An underwater crawler runs on two roller chains whose steel top plates need a tread each, 860 a year in all. A plate is 31 mm long, 104 mm wide and 4 mm thick, and the plates follow one another at 38.1 mm. Take the plate's inner face as datum: rubber tyres roll on it, reaching 51 mm either side of the middle, and must touch steel only. In the plate's centre is a 14.4 mm hole. The flat top of the chain's steel saddle, 16 mm along the chain and 19.3 mm across, closes it flush with the datum and has an M5 thread 5.5 mm deep in its middle. A road wheel puts about 400 N on a plate with the robot out of water. The treads scrape over concrete and steel floors in sludge, and the chain bends only so that they open outward. They should also keep the tyres from wandering off the plates.

At 860 a year one small mould is worth making, so the shoe is injection-moulded in PA6-GF30, stiff and tough enough for a tread whose load goes straight through to the steel plate.

The shoe is 36 × 110 mm, which leaves a gap of 2.1 mm to the next. A pocket 31.4 × 104.4 mm cups the plate and takes the drive forces on its edges. The pocket's rim stops 0.5 mm short of the datum, so the tyres never touch it. At each end a lip stands 3.5 mm past the datum and guides the tyres.

The tread is 4.5 mm thick over the plate. The countersunk M5 screw sits 2 mm deep to allow for wear, and its seat then reaches below the plate's outer face. A 14 mm boss through the plate's hole gives it material there and lands on the saddle. All walls but the screw's short hole have draft, from 1° outside to 8° at the lips, and there are no undercuts.

CAD program (FreeCAD, mm):

```python
"""Track shoe."""

import math
import FreeCAD as App
import Part
from FreeCAD import Vector

TOP_PLATE_L, TOP_PLATE_W, TOP_PLATE_T = 31, 104, 4
SHOE_L, SHOE_W, SHOE_T, SHOE_LIP, SHOE_WEAR, SHOE_BOSS_D = 36, 110, 8.5, 3.5, 2, 14  # the tread wears so far before the screw's head touches
THREAD = {3: (0.5, 3.4, 5.5, 2.5), 4: (0.7, 4.5, 7, 3), 5: (0.8, 5.5, 8, 4), 6: (1, 6.6, 10, 5), 8: (1.25, 9, 13, 6), 10: (1.5, 11, 16, 8), 12: (1.75, 13.5, 18, 10)}


def rectangle(length, width, z, radius=0):
    """A centred rectangular wire at height z, with rounded corners if a radius is given."""
    x, y = length / 2, width / 2
    if not radius:
        return Part.makePolygon([Vector(-x, -y, z), Vector(x, -y, z), Vector(x, y, z), Vector(-x, y, z), Vector(-x, -y, z)])
    a, b = x - radius, y - radius
    up = Vector(0, 0, 1)
    return Part.Wire([
        Part.makeLine(Vector(-a, -y, z), Vector(a, -y, z)),
        Part.makeCircle(radius, Vector(a, -b, z), up, 270, 360),
        Part.makeLine(Vector(x, -b, z), Vector(x, b, z)),
        Part.makeCircle(radius, Vector(a, b, z), up, 0, 90),
        Part.makeLine(Vector(a, y, z), Vector(-a, y, z)),
        Part.makeCircle(radius, Vector(-a, b, z), up, 90, 180),
        Part.makeLine(Vector(-x, b, z), Vector(-x, -b, z)),
        Part.makeCircle(radius, Vector(-a, -b, z), up, 180, 270),
    ])


def tapered_block(length, width, z, height, taper, radius=0):
    """A block from z to z + height, whose sides lean inwards by the taper angle."""
    inset = abs(height) * math.tan(math.radians(taper))
    start = rectangle(length, width, z, radius)
    end = rectangle(length - 2 * inset, width - 2 * inset, z + height, radius - inset if radius else 0)
    return Part.makeLoft([start, end], True, True)


def sunk(d, depth):
    """A clearance hole with the 90 degree seat of ISO 10642."""
    hole = Part.makeCylinder(THREAD[d][1] / 2, depth, Vector(0, 0, -depth))
    seat = Part.makeCone(d / 2, 1.12 * d, 0.62 * d, Vector(0, 0, -0.62 * d))
    return hole.fuse(seat)


def make_track_shoe():
    """A tread that cups a top plate, whose inner face, on which the tyres roll, lies on z = 0."""
    shoe = tapered_block(SHOE_L, SHOE_W, SHOE_T - 1, -(SHOE_T - 1 + SHOE_LIP), 1, 2)
    shoe = shoe.fuse(tapered_block(SHOE_L, SHOE_W, SHOE_T - 1, 1, 45, 2))

    # leaves a guide lip at each end
    shoe = shoe.cut(tapered_block(2 * SHOE_L, TOP_PLATE_W + 0.6, 0.5, -SHOE_LIP - 0.5, -8))
    shoe = shoe.cut(tapered_block(TOP_PLATE_L + 0.4, TOP_PLATE_W + 0.4, TOP_PLATE_T, 0.5 - TOP_PLATE_T, -1.5))

    boss_r = SHOE_BOSS_D / 2
    shoe = shoe.fuse(Part.makeCone(boss_r - TOP_PLATE_T * math.tan(math.radians(2)), boss_r, TOP_PLATE_T))

    head = Vector(0, 0, SHOE_T - SHOE_WEAR)
    shoe = shoe.cut(sunk(5, SHOE_T).translated(head))
    return shoe.cut(Part.makeCone(5.6, 5.7, SHOE_WEAR, head))


result = make_track_shoe()
Part.show(result)
```
